- Holds a sliding rod down on its base, at the wrist end of a finger-measuring linkage.
- Datum: the middle of the base's landing, z = 0 on its top, x along the rod.
- The rod is 3 mm wide and 4 high. It lies on the landing and must slide freely without grease or rattle.
- The landing is 9 mm long and about 12 wide at its middle, narrowing to about 7 at its wrist end, with M1.6 threads at y = ±4.2, 4.9 deep.
- Screws are M1.6 × 6 from above, heads 3 mm across.
- When a finger is forced, the rod lifts with up to 33 N.
- Sweat and skin nearby. Yearly need: 40.

Three of the rod's sliding faces are in this cap; the base gives the fourth. A channel of 3.1 by 4.12 mm leaves 0.1 mm of play across and 0.12 in height. Acetal with PTFE runs dry on the rod.

The cap uses the landing's full 9 mm, for the longest bearing. A hump 5.2 mm wide and 5.5 high bridges the rod with walls of 1.05 mm and a roof of 1.38. At y = ±4.2 the 3 mm screw heads just clear it, by 0.1 mm.

The ears are 2.6 mm thick, which leaves 3.4 mm of each screw in the base; the two share the 33 N. They narrow to round ends, so that they catch no sleeve. The hump stands 2.9 mm above the ears, where sharp corners would catch a sleeve or scratch skin, so its outer edges are rounded too: to 0.5 mm round the top and 0.6 at the upright corners. Neither radius reaches the channel, so the rod keeps its full 9 mm of bearing. It is milled from bar in two set-ups, as forty a year would not repay a mould.

The model, in OpenSCAD:

```openscad
// Rear guide.

$fn = 96;
eps = 0.01;

EDGE_R = 0.6;
HUMP_R = 0.5;  // round the hump's top; less than EDGE_R, which rounds its upright corners
M16_CLEAR = 1.8;
CHANNEL_W = 3.1;
CHANNEL_H = 4.12;
// a cap bridges the rod, with a round ear on each side
CAP_L = 9;
CAP_W = 11.6;
CAP_HUMP = 5.2;
CAP_H = 5.5;
CAP_EAR = 2.6;
CAP_R = 1.7;
CAP_SCREW = 4.2;

// Its ears narrow from the hump to their round ends.
module cap_outline() {
    side = [CAP_L / 2, CAP_HUMP / 2 + EDGE_R];
    ear = [CAP_R + 0.1, CAP_W / 2];
    slant = atan2(ear.y - side.y, side.x - ear.x);

    hull()
        for (sx = [-1, 1], sy = [-1, 1]) {
            translate([sx * (side.x - EDGE_R), sy * (side.y - EDGE_R * tan((90 - slant) / 2))])
                circle(EDGE_R);
            translate([sx * (ear.x - CAP_R * tan(slant / 2)), sy * (ear.y - CAP_R)])
                circle(CAP_R);
        }
}

// An upright corner of the hump, with its top edge rounded.
module hump_corner() {
    rotate_extrude()
        intersection() {
            square([EDGE_R, CAP_H]);
            offset(r = HUMP_R)
                square(2 * [EDGE_R - HUMP_R, CAP_H - HUMP_R], center = true);
        }
}

module hump() {
    hull()
        for (x = [-1, 1], y = [-1, 1])
            translate([x * (CAP_L / 2 - EDGE_R), y * (CAP_HUMP / 2 - EDGE_R), 0])
                hump_corner();
}

difference() {
    union() {
        linear_extrude(CAP_EAR)
            difference() {
                cap_outline();
                for (y = [-CAP_SCREW, CAP_SCREW])
                    translate([0, y])
                        circle(d = M16_CLEAR);
            }
        hump();  // rounded so that it catches no sleeve
    }
    translate([-CAP_L / 2 - eps, -CHANNEL_W / 2, -eps])
        cube([CAP_L + 2 * eps, CHANNEL_W, CHANNEL_H + eps]);
}
```
